A jeweller reads the roll gap from a scale that turns with each adjusting screw. One screw turn moves the roll 1.5 mm, and the user must be able to read 0.05 mm or finer at a glance.

The scale lies on the flat top of a gear. The screw's 12 mm shaft rises 0.8 mm above that face. A round cap, 21.5 mm across, screws down from above; tightened, it must grip the scale against the gear, and loosened, it must let the scale turn for zeroing. A fixed pointer ends 32 mm from the screw's axis.

No load beyond the clamping. Fingers, grease and filings will touch it daily. Each mill has two, so 3,000 a year.

Sixty ticks divide the 1.5 mm pitch into 0.025 mm steps, half of what the user needs. On a 62 mm disc they are about 3 mm apart at the rim, so they are easy to tell apart, and the edge stays 1 mm short of the pointer. Every fourth tick is 7 mm long instead of 4 mm, and marks 0.1 mm of gap.

The fifteen long ticks are numbered 0 to 14, in tenths of a millimetre. Without figures they would look alike, so once the screw had turned, nothing would show which one was zero, and the same picture would come back every 0.1 mm. The figures run clockwise, so the reading rises as the screw turns back and the gap opens. They are 3 mm high, and lie 7.75 mm outside the cap and 1.5 mm inside the long ticks. Whole turns, 1.5 mm each, are still counted or seen at the rolls.

The disc is 1 mm thick. That is 0.2 mm more than the shaft stands up, so the cap grips the disc before it can reach the shaft. The 12.2 mm hole turns freely once the cap is loosened.

It is laser-cut from 5052 aluminium sheet bought red-anodised. The ticks and the strokes of the figures are engraved 0.3 mm wide and deep, through the dye, so they show as bare metal and cannot rub off as print would.

The model, in FreeCAD:

```python
"""Dial."""

import FreeCAD as App
import Part
from FreeCAD import Vector

TOP_SEAT_D = 12
DIAL_D, DIAL_T = 62, 1
DIAL_TICKS, TICK_W, TICK_DEPTH = 60, 0.3, 0.3  # one tick is 0.025 of gap
LONG_TICK = 4  # every fourth tick, 0.1 of gap, is longer and numbered
FIGURE_W, FIGURE_H, FIGURE_STEP, FIGURE_R = 1.8, 3, 2.4, 20  # their middles lie on this radius, between cap and ticks
FIGURES = ("abcdef", "bc", "abdeg", "abcdg", "bcfg", "acdfg", "acdefg", "abc", "abcdefg", "abcdfg")  # the strokes of 0 to 9


def tube(outer, bore, length):
    return Part.makeCylinder(outer / 2, length).cut(Part.makeCylinder(bore / 2, length))


def dial_ticks(top):
    """Every fourth tick is longer."""
    rim = DIAL_D / 2 - 1
    marks = []
    for k in range(DIAL_TICKS):
        length = 4 if k % LONG_TICK else 7
        tick = Part.makeBox(length, TICK_W, TICK_DEPTH, Vector(rim - length, -TICK_W / 2, top - TICK_DEPTH))
        marks.append(tick.rotated(Vector(0, 0, 0), Vector(0, 0, 1), 360 * k / DIAL_TICKS))
    return marks


def dial_figures(top):
    """0 to 14, clockwise at the long ticks, with their tops toward the rim."""
    x, y = (FIGURE_W - TICK_W) / 2, (FIGURE_H - TICK_W) / 2
    across, upright = (FIGURE_W, TICK_W), (TICK_W, y + TICK_W)
    strokes = {  # from the top clockwise, then the middle one
        "a": (0, y, across),
        "b": (x, y / 2, upright),
        "c": (x, -y / 2, upright),
        "d": (0, -y, across),
        "e": (-x, -y / 2, upright),
        "f": (-x, y / 2, upright),
        "g": (0, 0, across),
    }
    marks = []
    for n in range(DIAL_TICKS // LONG_TICK):
        digits = str(n)
        angle = -90 - 360 * n * LONG_TICK / DIAL_TICKS
        for place, digit in enumerate(digits):
            middle = (place - (len(digits) - 1) / 2) * FIGURE_STEP
            for name in FIGURES[int(digit)]:
                right, up, (width, height) = strokes[name]
                corner = Vector(middle + right - width / 2, FIGURE_R + up - height / 2, top - TICK_DEPTH)
                stroke = Part.makeBox(width, height, TICK_DEPTH, corner)
                marks.append(stroke.rotated(Vector(0, 0, 0), Vector(0, 0, 1), angle))
    return marks


dial = tube(DIAL_D, TOP_SEAT_D + 0.2, DIAL_T)
result = dial.cut(dial_ticks(DIAL_T)).cut(dial_figures(DIAL_T)).removeSplitter()
Part.show(result)
```
